- Sliding outer sleeve of a fire nozzle: forward it makes a straight jet, 20 mm back it lets out a wide fog.
- Datum: the nozzle body's mouth, positive forward.
- Body: two plastic guide rings, 83.9 mm outside, at -94 to -84 and -21 to -11 mm, with an O-ring between them. A 96 mm shoulder at -117 mm limits the way back.
- A 72 mm baffle, its rim from 4 to 10 mm, throws the water outward as a sheet.
- A drive ring, 100.5 mm bore and 20 mm thick, pushes on the sleeve. With the sleeve forward its front face is at -37 mm. Three M5 screws on a 112 mm circle enter from behind and reach 10 mm past that face.
- Drive force: up to 600 N. Flow: 40 L/s at 8 bar.
- Wet, gritty; 60 a year.

One cylindrical bore does both jobs. At 84 mm it runs on the guide rings with 0.1 mm of play. Forward, it reaches 21 mm past the mouth, 11 mm beyond the baffle, and turns the sheet of water into a jet. Drawn back, it ends 1 mm past the mouth, before the baffle's rim, so the sheet leaves freely over a flare that opens to 106 mm.

The sleeve is 125 mm long, which keeps both guide rings covered at either end of the stroke. Drawn back, its rear end just reaches the body's shoulder.

The rear neck is 100 mm for the drive ring. The front is 122 mm, so its shoulder takes the push and has room for three M5 threads 12 mm deep. Eighteen slots, 8 mm wide and 6 mm deep, cut the front edge into teeth that break up the fog.

It is turned from 6061-T6 hollow bar, and only the slots are milled. Tumbling takes off burrs and anodising hardens the sliding bore against grit.

The model, in build123d:

```python
"""Pattern sleeve, drawn in its forward position. z runs forward along the jet; the nozzle body's mouth, the brief's datum, is at z = 250."""

import functools
import math
from collections import namedtuple
from build123d import *

Round = namedtuple("Round", "start outer inner grooves edge", defaults=((), (), 0.5))
PITCH = {3: 0.5, 4: 0.7, 5: 0.8, 6: 1, 8: 1.25, 10: 1.5, 12: 1.75, 16: 2}
TAP_DRILL = {3: 2.5, 4: 3.3, 5: 4.2, 6: 5, 8: 6.8, 10: 8.5, 12: 10.2}
SLEEVE_BORE = 84
STROKE = 20  # forward, the sleeve's bore turns the sheet of water into a straight jet; drawn back, it lets out a fog of 110 to 120 degrees
SLEEVE = Round(133 + STROKE, [(100, 213), (122, 268), (122, 116, 278)], [(SLEEVE_BORE, 271), (SLEEVE_BORE, 106, 278)], edge=1)
FOG_TEETH, FOG_SLOT = 18, (8, 6)
RING_Z = (193, 213)
RING_PCD = 112


def contour(start, lands, edge, side):
    """The corners (radius, z) of a row of lands, with their outside edges broken; side is 1 for a shaft, -1 for a bore."""
    points, z = [], start
    for k, land in enumerate(lands):
        r0, r1, end = land[0] / 2, land[-2] / 2, land[-1]
        before = side * (r0 - lands[k - 1][-2] / 2) if k else math.inf
        after = side * (r1 - lands[k + 1][0] / 2) if k + 1 < len(lands) else math.inf
        first, last = (min(edge, step) if r0 == r1 and step > 0.2 else 0 for step in (before, after))
        points += [(r0 - side * first, z), (r0, z + first), (r1, end - last), (r1 - side * last, end)]
        z = end
    return [p for k, p in enumerate(points) if not k or math.dist(p, points[k - 1]) > 1e-6]


def contours(size):
    """The outer and the inner contour of a turned section, both with z rising."""
    outer, end = contour(size.start, size.outer, size.edge, 1), size.outer[-1][-1]
    inner = contour(size.start, size.inner, size.edge, -1) if size.inner else [(0, size.start), (0, end)]
    if inner[-1][1] < end:
        inner[-2:] = [(inner[-2][0], inner[-1][1]), (0, inner[-1][1]), (0, end)]
    return outer, inner


def radius_at(points, z):
    return next(r0 + (r1 - r0) * (z - z0) / (z1 - z0) for (r0, z0), (r1, z1) in zip(points, points[1:]) if z0 <= z < z1)


def is_outer(size, groove):
    """Whether a groove is cut from outside."""
    outer, inner = (radius_at(points, (groove[1] + groove[2]) / 2) for points in contours(size))
    return not inner or groove[0] / 2 - inner > 2


def half_section(size):
    outer, inner = contours(size)
    with BuildSketch(Plane.XZ) as section:
        Polygon(*outer, *reversed(inner), align=None)
        for groove in size.grooves:
            with Locations((groove[0] / 2, groove[1])):
                Rectangle(100, groove[2] - groove[1], align=(Align.MIN if is_outer(size, groove) else Align.MAX, Align.MIN), mode=Mode.SUBTRACT)
    return section.sketch


def outline(points, radius=0):
    """A face inside a row of corners, rounded."""
    area = sum(p[0] * q[1] - q[0] * p[1] for p, q in zip(points, [*points[1:], points[0]]))
    with BuildSketch() as shape:
        Polygon(*(points if area > 0 else points[::-1]), align=None)
        if radius:
            fillet(shape.vertices(), radius)
    return shape.sketch


@functools.cache
def tapping(m, depth):
    """A blind tapped hole from z = 0 down, with the drill's run-out and point."""
    core, drilled = TAP_DRILL[m] / 2, depth + 2 * PITCH[m]
    with BuildPart() as hole:
        revolve(Plane.XZ * outline([(0, 0), (m / 2, 0), (m / 2, -depth), (core, -depth), (core, -drilled), (0, -drilled - 0.6 * core)]), Axis.Z)
    return hole.part


FLIP = Rot(180, 0, 0)
TOP = (Align.CENTER, Align.CENTER, Align.MAX)

with BuildPart() as sleeve:
    revolve(half_section(SLEEVE), Axis.Z)
    with Locations((0, 0, SLEEVE.outer[-1][-1])), PolarLocations(55, FOG_TEETH):
        Box(30, *FOG_SLOT, align=TOP, mode=Mode.SUBTRACT)
    with Locations(Pos(0, 0, RING_Z[1]) * FLIP), PolarLocations(RING_PCD / 2, 3, 60):
        add(tapping(5, 12), mode=Mode.SUBTRACT)

result = sleeve.part
```
